Coolant and chips that fall from the bed of our band saw land on this tray, and must run forward into a trough. Measure x from the stand's left face, y from its front, z from the floor.

The tray lies on the stand's edges at z = 444.5: end panels with outer faces at x = 0 and 1150, a back panel with its outer face at y = 545, and an upright sheet at y = 187. The trough stands in front of that sheet. Its rear wall has its inner face at y = 182 and its top at z = 428, it reaches past both ends of the stand, and it is pulled out forward for emptying.

Two pedestals stand on the tray, at x = 54 to 222 and 832 to 1000, y = 196 to 380. Each brings about 2.1 kN, carried from below by the upright sheet and a cross beam at y = 338 to 398. Make 400 a year; nothing may leak at the sides or back.

The pedestals' load goes into the supports underneath, so the tray only has to spread it and keep coolant in. I use 2.5 mm S235, laser-cut and folded, which can be welded to the stand and to the pedestals.

Three rims fold up 21 mm, at the back and both ends, and their corners are welded tight. They reach 8 mm beyond the stand. The bends then lie clear of the panels, and flat sheet rests on the panels' edges.

The front has no rim. There the sheet folds down into a lip that leans forward, so coolant drips off its edge instead of creeping back along the underside. The edge hangs about 14 mm in front of the trough's rear wall, so the drips land inside. It ends 3.6 mm above that wall's top. A lip that reached 3 mm lower would leave only 0.6 mm. Folding and welding can use that up, and then the trough catches on the lip when it is pulled out.

The part in build123d (millimetres):

```python
"""Chip tray. x and y are the stand's; z = 0 is the sheet's upper face, 447 above the floor."""

from build123d import *

Z = Vector(0, 0, 1)
ADD = Mode.ADD
STAND_L = 1150
STAND_W = 545
SHEET = 2.5
RIM_OUT, RIM_H = 8, 21
LIP_Y = 172


def point(frame, x=0, y=0, z=0):
    return (frame * Pos(x, y, z)).position


def way(frame, direction=Z):
    return point(frame, *direction) - frame.position


def block(x, y, z, mode=ADD, place=Location()):
    """A box between two values on each axis."""
    with Locations(place * Pos(sum(x) / 2, sum(y) / 2, sum(z) / 2)):
        Box(abs(x[1] - x[0]), abs(y[1] - y[0]), abs(z[1] - z[0]), mode=mode)


def outline(corners):
    """A sketch through corners (u, v) or (u, v, radius)."""
    area = sum(a[0] * b[1] - a[1] * b[0] for a, b in zip(corners, [*corners[1:], corners[0]]))
    with BuildSketch() as sketch:
        Polygon(*[c[:2] for c in corners[::1 if area > 0 else -1]], align=None)
        for c in corners:
            if len(c) > 2:
                fillet(sketch.vertices().sort_by_distance((*c[:2], 0))[0], c[2])
    return sketch.sketch


def prism(axis, span, shape, mode=ADD, place=Location()):
    """Corners or a sketch extruded along "x" (drawn in y, z), "y" (in x, z) or "z" (in x, y)."""
    plane = {"x": Plane.YZ.offset(min(span)), "y": Plane.XZ.offset(-max(span)), "z": Plane.XY.offset(min(span))}[axis]
    sketch = outline(shape) if isinstance(shape, list) else shape
    extrude(place * plane.location * sketch, abs(span[1] - span[0]), dir=way(place, plane.z_dir), mode=mode)


def strip(line, t, radius=None):
    """The section of sheet t thick, folded along its middle line."""
    radius, sides = radius or t, ([], [])
    ways = [(Vector(*b) - Vector(*a)).normalized() for a, b in zip(line, line[1:])]
    for k, p in enumerate(line):
        a, b = ways[max(k - 1, 0)], ways[min(k, len(ways) - 1)]
        mitre = Z.cross(a + b) / (1 + a.dot(b)) * t / 2
        for side, s in zip(sides, (1, -1)):
            bend = [radius + t * (s * a.cross(b).Z < 0)] if 0 < k < len(ways) else []
            side.append((p[0] + s * mitre.X, p[1] + s * mitre.Y, *bend))
    return sides[0] + sides[1][::-1]


mid, out, wing = -SHEET / 2, RIM_OUT - SHEET / 2, (SHEET + 0.5, RIM_H)
ends, back = (2 * SHEET + 0.5 - RIM_OUT, STAND_L + RIM_OUT - 2 * SHEET - 0.5), STAND_W + RIM_OUT
with BuildPart() as tray:
    prism("x", ends, strip([(LIP_Y - 5, -15), (LIP_Y, mid), (STAND_W + out, mid), (STAND_W + out, RIM_H)], SHEET))  # the trough passes under the lip
    prism("y", (LIP_Y + 8, back - 2 * SHEET - 0.5), strip([(-out, RIM_H), (-out, mid), (STAND_L + out, mid), (STAND_L + out, RIM_H)], SHEET))
    block((SHEET + 0.2 - RIM_OUT, STAND_L + RIM_OUT - SHEET - 0.2), (back - SHEET, back), wing)  # the rims meet at the corners, which are welded tight
    for x in (-out, STAND_L + out):
        block((x - SHEET / 2, x + SHEET / 2), (STAND_W, back), wing)

result = tray.part
```
